The flat bottom of a small survey boat is 2.6 mm ASA and gets dragged over stones with up to 40 kg aboard. Design an inner lining for its after part that strengthens it and also shows the fitters where other pieces go; 150 a year, in bilge water. Measure from the stern datum and the centreline. The hull's inner flat starts about 26 mm ahead and is about 158 mm wide each side at 250. Two stringers, 15 mm wide, stand 47 off centre from 96 to 192 ahead. Two intake ducts with 80 mm wide feet are centred 112 off centre, from 124 to 290. Under each, on the same centre, the hull has an intake opening 61 wide, from 137.5 to 278.5. A 181 mm tube stands on the hull at 397, and a bulkhead's aft face is at 512.

One flat sheet can do both jobs. I take 1.5 mm ABS, which bonds to the ASA hull. Together they are 4.1 mm thick, and if the bond is full that is (4.1 / 2.6)³, almost 4 times the bending stiffness of the hull's wall alone.

The outline is the hull's own inner flat, which brings the sheet near its place, but not near enough for the ducts. The hull's bend beside the flat starts gently, at about 14 mm radius, so a sheet 1.5 mm off lifts its edge by only 1.5² / (2 × 14) = 0.08 mm, and nobody feels it. While the glue is wet, the fitters therefore shift the sheet until the edges of both duct notches stand 9.7 mm inboard and 13.7 mm astern of the hull's intake openings. It ends at 512 mm, where its edge sets the bulkhead. Each stringer gets a nest with 0.2 mm clearance all round, and the tube a 182 mm hole, 0.5 mm clear for glue.

The ducts get notches that locate their inner side and both ends with the same 0.2 mm. I leave the notches open to the outside, because a strip beyond the duct would be only about 6 mm wide and would break in handling. The shape is all outline, so it is laser cut with no tool.

CAD program (CadQuery, mm):

```python
"""Aft sole. It doubles the bottom against stones, and places ducts, stringers, tube and mid bulkhead."""

import math
import cadquery as cq

SIDES = (1, -1)  # starboard, port
CORNER_R, CREASE = 14, 7  # corners in plan; set-back of the blend at a crease
HULL_TOP = 206
TRANSOM_Y, DRAFT = 8, 3
KEEL = [(162, None, 0), (165, 250, 0), (164, 430, 0), (150, 570, 0), (128, 670, 0), (97, 760, 0), (62, 830, 0), (26, 878, 0)]
POLE_Y = 397
TUBE_BORE, TUBE_WALL = 177, 2
RING_PLAY = 0.5
JET_X = 112
DUCT_SEAT = 130
SOCKET_DEPTH = 9
SOLE_W = 80
SOLE_END = 290
STRINGER_W = 15
STRINGER_X = 47
PANEL_T = 1.5
NEST = 0.2
MID_BULKHEAD_Y = 512
TRAY_Y = 144
TRAY_L = 96
SLOPE = math.tan(math.radians(DRAFT))
TUBE_D = TUBE_BORE + 2 * TUBE_WALL
DUCT_Y = DUCT_SEAT - SOCKET_DEPTH
SOLE_START = DUCT_Y + 3


def transom_y(z):
    return TRANSOM_Y + (HULL_TOP - z) * SLOPE


AFT_STRINGER = (TRAY_Y - TRAY_L / 2, TRAY_Y + TRAY_L / 2)  # from, to


def stations(points):
    """Points and tangents along the starboard half of a hull line: stern corner, then side to forward of the mid bulkhead."""
    points = [cq.Vector(*p) for p in points]
    side = cq.Edge.makeSpline(points)
    margin = CORNER_R / side.Length()
    run = [(side.positionAt(u), side.tangentAt(u)) for u in (margin + (1 - 2 * margin) * k / 24 for k in range(17))]

    across = cq.Vector(1, 0, 0)
    a, (b, way_b) = points[0] - across * CORNER_R, run[0]
    reach = 0.39 * (b - a).Length
    blend = cq.Edge.makeBezier([a, a + across * reach, b - way_b * reach, b])
    return [(blend.positionAt(k / 4), blend.tangentAt(k / 4)) for k in range(4)] + run


BEAM = 600


def sole_outline(end):
    """The flat of the hull's bottom up to a station, as a panel."""
    keel = [(x, y or transom_y(z), z) for x, y, z in KEEL]
    inward = [p + along.cross(cq.Vector(0, 0, -1)) * CREASE for p, along in stations(keel)]
    points = [(p.x, p.y) for p in inward]

    half = cq.Workplane("XY").moveTo(0, points[0][1]).lineTo(*points[0])
    for k in range(0, len(points) - 1, 4):
        half = half.spline(points[k + 1:k + 5], parameters=[0, 1, 2, 3, 4], includeCurrent=True)
    panel = half.lineTo(0, points[-1][1]).close().extrude(PANEL_T).mirror("YZ", union=True)
    return panel.intersect(cq.Workplane("XY").rect(2 * BEAM, 2 * end).extrude(PANEL_T))


TUBE_SEAT = TUBE_D + 2 * RING_PLAY

stringer_nests = (
    cq.Workplane("XY")
    .pushPoints([(s * STRINGER_X, (AFT_STRINGER[0] + AFT_STRINGER[1]) / 2) for s in SIDES])
    .rect(STRINGER_W + 2 * NEST, AFT_STRINGER[1] - AFT_STRINGER[0] + 2 * NEST)
    .extrude(PANEL_T)
)
tube_seat = cq.Workplane("XY").center(0, POLE_Y).circle(TUBE_SEAT / 2).extrude(PANEL_T)
duct_soles = (
    cq.Workplane("XY")
    .pushPoints([(s * (JET_X + SOLE_W / 2 - NEST), (SOLE_START + SOLE_END) / 2) for s in SIDES])
    .rect(2 * SOLE_W, SOLE_END - SOLE_START + 2 * NEST)
    .extrude(PANEL_T)
)

result = sole_outline(MID_BULKHEAD_Y).cut(stringer_nests).cut(tube_seat).cut(duct_soles)
```
